This is the outer skin over the front, slope and roof of a laser cutter's cabinet, 1060 mm wide. Measure x from the left side, y from the front, z from the underside. The front rises to z 570, the slope meets the roof at y 120, z 610, and the roof ends at y 700.

- Between x 60 and 865: door opening from z 25 to 256; flap, lid and tube bay need everything above z 305 open.
- Tube cover: x 50 to 1010 open behind y 584.
- Hinges, M4: z 293.5 at x 204, 229, 696 and 721; y 572.5 at x 887.5 and 912.5.
- Flap sill: a folded 1.2 mm sheet, welded behind the bar between door and flap over its whole length, with the nuts for the flap's hinges.
- Cabinet's bottom plate: 2 mm thick, its 20 mm upturned rim welded behind the strip under the door.
- Keypad on the slope, centred at x 965: cut-out 154 x 96, bezel 168 x 110.
- 22 mm switches at x/y 1000/160, 1000/225, 910/160 and 918/205.

It takes hand pressure and must contain a stray 60 W beam. 400 a year.

Door, flap, lid and controls all have to line up on this skin, so I make it from one blank: 1.2 mm DC01, laser-cut, with two bends. Every opening and hole then comes from one cutting program, and most gaps don't depend on how separate panels were welded. Steel sheet is opaque to the beam. The powder coat follows welding.

The slope is √(120² + 40²) = 126 mm long, which takes the 110 mm bezel with 8 mm to spare at each end. The switches sit on the flat roof behind it, in 22.3 mm holes.

The openings leave little metal. Between door and flap there is a bar 49 mm high, which carries the flap's hinges. At 1.2 mm thick and 805 mm long it would bend under a hand by itself, and the inner walls hold only its ends, so the sill welded behind it has to take that load. The strip under the door is only 25 mm high and just as long, and needs the bottom plate's rim behind it for the same reason. Ahead of the tube cover, the roof is reduced to a 60 mm strip on the left and a 195 mm panel on the right, joined only through the front. The blank is therefore floppy, and has to be supported until it is welded to the inner walls.

CAD program (FreeCAD, mm):

```python
"""Hood. Here z is measured from the floor: the hood's underside is at z = 450."""

import math

import FreeCAD as App
import Part
from FreeCAD import Vector

SHEET = 1.2
CLEAR = {3: 3.4, 4: 4.5, 5: 5.5, 6: 6.6, 8: 9}
WIDTH, DEPTH = 1060, 700
BOTTOM, TOP = 450, 1060
KNEE, SLOPE_DEPTH = 1020, 120
ROOF = [(DEPTH, TOP), (SLOPE_DEPTH, TOP), (0, KNEE), (0, BOTTOM)]
BAY_LEFT, BAY_RIGHT = 60, 865
BAY_MID = (BAY_LEFT + BAY_RIGHT) / 2
HINGE_HOLES = 25
HINGE_GAP = 1
FLAP_HINGE_Z = 756
FLAP_HINGE_SPAN = 492
FRONT_DOOR_LOW = 475
FRONT_DOOR_HEIGHT = 231
COVER_WIDTH, COVER_HINGE_Y, COVER_HINGE_SPAN = 960, 585, 740
KEYPAD_CUTOUT = (154, 96)
KEYPAD_X = 965
DEVICE_HOLE = 22.3
STOP_BUTTON, KEY_SWITCH, PUSH_BUTTONS = (1000, 160), (1000, 225), [(910, 160), (918, 205)]


def pair(span, mid=0):
    return [mid - span / 2, mid + span / 2]


def shifted(points, distance):
    """The line through the points, moved to its left."""
    ways = [(b - a).normalize() for a, b in zip(points, points[1:])]
    moved = []
    for p, a, b in zip(points, [ways[0], *ways], [*ways, ways[-1]]):
        mitre = (a + b) * (distance / (1 + a.dot(b)))
        moved.append(p + Vector(0, -mitre.z, mitre.y))
    return moved


def round_bends(shape, corners, radius):
    """Rounds the edges that run along x through the corners."""
    middles = [p + Vector(WIDTH / 2, 0, 0) for p in corners]
    edges = [e for e in shape.Edges if any(e.CenterOfMass.distanceToPoint(m) < 0.01 for m in middles)]
    return shape.makeFillet(radius, edges)


def folded(points, thick=SHEET):
    """A bent sheet that lies to the left of the points. The inside radius is one thickness."""
    near = [Vector(0, y, z) for y, z in points]
    far = shifted(near, thick)
    section = Part.Face(Part.makePolygon([*near, *far[::-1], near[0]]))
    sheet = section.extrude(Vector(WIDTH, 0, 0))
    sheet = round_bends(sheet, near[1:-1], 2 * thick)
    return round_bends(sheet, far[1:-1], thick)


def block(xs, ys, zs):
    return Part.makeBox(xs[1] - xs[0], ys[1] - ys[0], zs[1] - zs[0], Vector(xs[0], ys[0], zs[0]))


def hinge_holes(span, line, side, mid=0):
    """The holes for one leaf of each of two hinges."""
    return [(u, line + side * HINGE_HOLES / 2) for centre in pair(span, mid) for u in pair(HINGE_HOLES, centre)]


SLOPE = App.Placement(
    Vector(KEYPAD_X, SLOPE_DEPTH / 2, (KNEE + TOP) / 2),
    App.Rotation(Vector(1, 0, 0), math.degrees(math.atan2(TOP - KNEE, SLOPE_DEPTH))),
)
COVER_SCREWS = hinge_holes(COVER_HINGE_SPAN, COVER_HINGE_Y, -1, WIDTH / 2)

bay = (BAY_LEFT, BAY_RIGHT)
part = folded(ROOF)
part = part.cut(block(bay, (0, DEPTH), (FLAP_HINGE_Z - HINGE_GAP, TOP)))
part = part.cut(block(bay, (0, SHEET), (FRONT_DOOR_LOW, FRONT_DOOR_LOW + FRONT_DOOR_HEIGHT)))
part = part.cut(block(pair(COVER_WIDTH, WIDTH / 2), (COVER_HINGE_Y - HINGE_GAP, DEPTH), (TOP - SHEET, TOP)))

keypad = block(pair(KEYPAD_CUTOUT[0]), pair(KEYPAD_CUTOUT[1]), (-2 * SHEET, 2 * SHEET))
part = part.cut(keypad.transformed(SLOPE.toMatrix()))

holes = [
    Part.makeCylinder(DEVICE_HOLE / 2, SHEET, Vector(x, y, TOP - SHEET))
    for x, y in [STOP_BUTTON, KEY_SWITCH, *PUSH_BUTTONS]
]
holes += [Part.makeCylinder(CLEAR[4] / 2, SHEET, Vector(x, y, TOP - SHEET)) for x, y in COVER_SCREWS[2:]]
holes += [
    Part.makeCylinder(CLEAR[4] / 2, SHEET, Vector(x, 0, z), Vector(0, 1, 0))
    for x, z in hinge_holes(FLAP_HINGE_SPAN, FLAP_HINGE_Z, -1, BAY_MID)
]
part = part.cut(holes)

result = part.removeSplitter()
Part.show(result)
```
